- A conveyor roller is a tube with a short steel bar in each end. This part centres the bar in the tube and joins the two for good; two of them, 80 mm apart, hold each bar.
- Tube: 80 mm outside, 76 mm bore. Bar: 21 mm.
- Four 6 mm holes round the tube, 87.5 mm from each end, lie over the middle of the inner disc's edge for plug welds.
- Positions from the tube's end: one from 5 to 10 mm inside, the other from 85 to 90 mm inside.
- Worst load, a jammed roller: 110 N m between bar and tube, and a bending couple that puts 2.8 kN sideways on each of the pair.
- The journals are finished after the roller is assembled, so small errors of centring are removed later.
- The roller is painted; the spaces inside must not trap hot gas while it is being joined.
- 2,880 a year.

With nearly three thousand a year and journals trued afterwards, a plain laser-cut disc of S235 does the job without turning. It is 5 mm thick and is welded to bar and tube. Both discs are welded to the bar before it goes in; then the outer one is welded to the tube from its open end, and the inner one, which no torch reaches from there, through the tube's four holes.

The outside is 75.6 mm for the 76 mm bore, and the hole is 21.2 mm for the 21 mm bar. These gaps let the discs slide in as cut, and are small enough for a weld to close.

If one disc of the pair had to pass the whole 110 N m, the force at the bar's surface would be 110 / 0.0105 = 10.5 kN, spread round a 66 mm seam. The 2.8 kN side load acts in the disc's own plane, where it is stiff.

A 5 mm hole, 23 mm from the centre, vents the chambers between the discs during welding.

CAD program (CadQuery, mm):

```python
"""Roller disc."""

import cadquery as cq

VENT = 5
ROLLER_D = 80
ROLLER_WALL = 2
DISC_T = 5
DISC_PLAY = 0.4
JOURNAL = 20
STUB_BAR = JOURNAL + 1

result = (
    cq.Workplane("XY")
    .circle((ROLLER_D - 2 * ROLLER_WALL - DISC_PLAY) / 2)
    .circle((STUB_BAR + DISC_PLAY / 2) / 2)
    .moveTo(ROLLER_D / 4 + 3, 0)
    .circle(VENT / 2)
    .extrude(DISC_T)
)
```
